One jaw of a robot's carton gripper doesn't move: the other pulls the carton against it. The force is 2,820 N, centred 182 mm below the axis of the air cylinder that makes it.

From that axis, on the jaw's inner face:
- The cylinder's end bears on the jaw, with four M10 threads at 72 × 72 mm.
- Four mounting blocks, 56 mm wide, stand at ±100 mm sideways. The upper pair is 70 mm high with its middle 42 mm above the axis, the lower pair 46 mm high with its middle 64 mm below. Each has two M6 threads on its upright centre line, 59 mm apart in the upper blocks and 35 mm in the lower.

The carton must be backed from 90 to 250 mm below the axis, over at least 400 mm of width, by a smooth face that doesn't mark it. Every gram counts at the end of the arm. 400 jaws a year.

Below the lower blocks the jaw is a plain cantilever. The force acts 95 mm under their edge: 2,820 × 95 = 268 N m. On a plate 460 mm wide and 12 mm thick that makes 24 MPa on average, but the two blocks hold only 112 mm of the width. If that much took it all, it would be 100 MPa, still under half of the yield point of 6061-T6, about 240 MPa. The plate bends by 0.2 to 0.7 mm under the force and by 0.4 to 1.7 mm at its tip, depending on how much of the width helps. A carton gives more than that, so a flat plate does, without ribs.

It is laser-cut from 6061-T6, a third of steel's weight. The counterbores and edges are done on the mill, then the plate is anodised, so it doesn't smear cartons.

The carton's part is 460 mm wide and ends 267 mm below the axis. Above, only the blocks need covering, so the plate narrows to 256 mm, flush with their outer sides.

All screws enter from the outer face into counterbores: eight M6 for the blocks, which sink in fully, and four M10 for the cylinder, whose heads stand 4 mm proud. The inner face stays free of heads. The cylinder pulls away from the plate, which its four screws share at 705 N each.

CAD program (FreeCAD, mm):

```python
"""Fixed jaw. x runs sideways and y up, from the middle of the robot's flange face; the cylinder's axis is at y = -523.
z runs from the inner face (0) to the outer face (12)."""

import FreeCAD as App
import Part
from FreeCAD import Vector

CLEAR = {3: 3.4, 4: 4.5, 5: 5.5, 6: 6.6, 8: 9, 10: 11, 12: 13.5, 16: 17.5, 20: 22}


def corners(u, v, centre=(0, 0)):
    return [(centre[0] + a * u, centre[1] + b * v) for a, b in ((1, 1), (-1, 1), (-1, -1), (1, -1))]


GUSSET_Y = 100
JAW_T = 12
JAW_W = 460
JAW_TIP = -790
JAW_SHOULDER = -604
BLOCK_W = 56
BLOCK_LIP = 11
BLOCK_H, TALL_BLOCK_H = 46, 70
FIXED_BLOCKS = [(-481, TALL_BLOCK_H), (-587, BLOCK_H)]
CYLINDER_Z = -523


def drill(spots, d, sink):
    """Cutters for through holes, counterbored (diameter, depth) from the outer face."""
    cutters = []
    for x, y in spots:
        cutters.append(Part.makeCylinder(d / 2, JAW_T, Vector(x, y, 0)))
        cutters.append(Part.makeCylinder(sink[0] / 2, sink[1], Vector(x, y, JAW_T - sink[1])))
    return cutters


def jaw_screws(blocks):
    return [p for side in (-1, 1) for y, high in blocks
            for p in ((side * GUSSET_Y, y - (high - BLOCK_LIP) / 2), (side * GUSSET_Y, y + (high - BLOCK_LIP) / 2))]


CYLINDER_SPOTS = corners(36, 36, (0, CYLINDER_Z))  # ISO 21287, bore 80


def upright_edges(shape, low, high):
    """The edges along z whose y lies between low and high."""
    return [e for e in shape.Edges
            if e.BoundBox.ZLength > JAW_T / 2 and low < e.CenterOfMass.y < high]


def jaw_plate(blocks):
    (middle, high), neck_half = blocks[0], GUSSET_Y + BLOCK_W / 2
    top, neck_end = middle + high / 2 + 3, middle - high / 2 - 3
    side = [(neck_half, top), (neck_half, neck_end), (JAW_W / 2, JAW_SHOULDER), (JAW_W / 2, JAW_TIP)]
    points = [Vector(x, y, 0) for x, y in side + [(-x, y) for x, y in side[::-1]]]
    plate = Part.Face(Part.makePolygon(points + points[:1])).extrude(Vector(0, 0, JAW_T))
    plate = plate.makeFillet(5, upright_edges(plate, top - 1, top + 1))
    return plate.makeFillet(10, upright_edges(plate, JAW_TIP - 1, neck_end + 1))


holes = drill(jaw_screws(FIXED_BLOCKS), CLEAR[6], sink=(11, 7))
holes += drill(CYLINDER_SPOTS, CLEAR[10], sink=(18, 6))

result = jaw_plate(FIXED_BLOCKS).cut(holes)
Part.show(result)
```
